When a clock's alarm goes off, this arbor spins at three to four turns a second for some ten seconds and drives the hammer through a toothed wheel. Once wound, it stands still under load until then.

All depths start at the front plate's inner face. The back plate's inner face is at 27.5; both plates are 2 mm thick with 1.2 mm pivot holes. The spring drum that drives it has 60 teeth, module 0.4, 25° pressure angle, shift -0.2, at depth 7.8 to 10.3, and its axis is 13.6 mm away. The ratio is 7.5.

The hammer's wheel is brass, 1.2 mm thick, with a 2 mm bore, and belongs at 3.7 to 4.9. It takes a knock at every tooth.

If the owner winds hard against the stop, 0.1 N m reaches the drum, which is 8.3 N at this part's teeth. Quantity: 300 a year.

Sixty teeth at 7.5 to 1 leave eight leaves. They are cut with a shift of +0.2 and shortened tips, 3.9 mm across.

Because the hammer's wheel is knocked at every tooth, I want no joint between leaves and arbor: one piece of 42CrMo4, turned, hobbed and hardened. The leaves run from 4.9 to 11. That is longer than the drum's teeth need, but their front end is then the shoulder that the wheel is pressed against. The seat is 2.02 mm for a 2 mm bore, and the arbor on either side is 1.9 mm, so the wheel passes over it.

The pivots are ground to 1.17 mm. The 8.3 N push becomes 9.2 N along the 25° flank, and the front pivot takes about two thirds, 6.2 N. Acting 1.1 mm out from the shoulder, that bends it with 6.8 / 0.157 = 43 MPa, little for hardened steel. End play is 0.2 mm.

The part in OpenSCAD (millimetres):

```openscad
// Alarm pinion.

$fn = 96;

TIGHT = 0.02;
SHAKE = 0.1;
GAP = 27.5;
PLATE_T = 2;
BACK = GAP + PLATE_T;
PIVOT = 1.17;
PRESSURE_ANGLE = 25;
// in modules
SHIFT = 0.2;
TOPPED = 0.3;
BACKLASH = 0.1;
ALARM_PINION = [0.4, 8, SHIFT];  // module, count, shift

SEAT = 2;
SLIM = SEAT - 0.1;  // a train arbor, over which its wheel passes
ALARM_LEAVES = [4.9, 11];
LEAD = 0.2;  // length of the lead-in cone
eps = 0.01;

function polar(r, angle) = r * [cos(angle), sin(angle)];

function tip(gear) =
    gear[0] * (gear[1] / 2 + 1 + gear[2] - (gear[1] <= 12 ? TOPPED : 0));

function root(gear) = gear[0] * (gear[1] / 2 - 1.25 + gear[2]);

function base(gear) = gear[0] * gear[1] / 2 * cos(PRESSURE_ANGLE);

// The point at radius r on one side (1 or -1) of a tooth gap that is centred on +x.
function flank(gear, r, side) =
    let (
        roll = acos(min(base(gear) / r, 1)),
        t = tan(PRESSURE_ANGLE),
        half = ((PI / 2 - 2 * gear[2] * t + BACKLASH) / gear[1] - t + tan(roll)) * 180 / PI
            + PRESSURE_ANGLE - roll
    )
    polar(r, side * half);

function cross2(u, v) = u[0] * v[1] - u[1] * v[0];

// Points along the arc from a through b to c, which spans less than half a turn.
function arc(a, b, c, n = 12) =
    let (
        u = b - a,
        v = c - a,
        uu = u * u,
        vv = v * v,
        centre = a + [v[1] * uu - u[1] * vv, u[0] * vv - v[0] * uu] / (2 * cross2(u, v)),
        from = a - centre,
        to = c - centre,
        start = atan2(from[1], from[0]),
        sweep = atan2(cross2(from, to), from * to)
    )
    [for (i = [0:n]) centre + polar(norm(from), start + sweep * i / n)];

// A body of revolution through [radius, z] points.
module turn(points) {
    rotate_extrude() polygon(points);
}

module tooth_gap(gear) {
    floor_r = root(gear);
    base_r = base(gear);
    top = tip(gear) + 0.02 * gear[0];
    middle = (base_r + top) / 2;

    polygon(concat(
        arc(flank(gear, base_r, 1), flank(gear, middle, 1), flank(gear, top, 1)),
        [[top + gear[0], 0]],
        arc(flank(gear, top, -1), flank(gear, middle, -1), flank(gear, base_r, -1)),
        [flank(gear, floor_r, -1), flank(gear, floor_r, 1)]
    ));
}

// Cuts involute teeth, the first one on +x.
module cut_teeth(gear, z0, z1) {
    count = gear[1];
    difference() {
        children();
        for (i = [0:count - 1])
            rotate((i + 0.5) * 360 / count)
                translate([0, 0, z0 - eps])
                    linear_extrude(z1 - z0 + 2 * eps)
                        tooth_gap(gear);
    }
}

// A stepped shaft, with a lead-in cone up to the seat.
module shaft() {
    start = 0.2 - PLATE_T;
    seat_z = ALARM_LEAVES[0] - 2;
    seat_r = (SEAT + TIGHT) / 2;
    tip_r = tip(ALARM_PINION);

    turn([
        [0, start],
        [PIVOT / 2, start],
        [PIVOT / 2, SHAKE],
        [SLIM / 2, SHAKE],
        [SLIM / 2, seat_z],
        [seat_r, seat_z + LEAD],
        [seat_r, ALARM_LEAVES[0]],
        [tip_r, ALARM_LEAVES[0]],
        [tip_r, ALARM_LEAVES[1]],
        [SLIM / 2, ALARM_LEAVES[1]],
        [SLIM / 2, GAP - SHAKE],
        [PIVOT / 2, GAP - SHAKE],
        [PIVOT / 2, BACK - 0.2],
        [0, BACK - 0.2]
    ]);
}

cut_teeth(ALARM_PINION, ALARM_LEAVES[0], ALARM_LEAVES[1]) shaft();
```
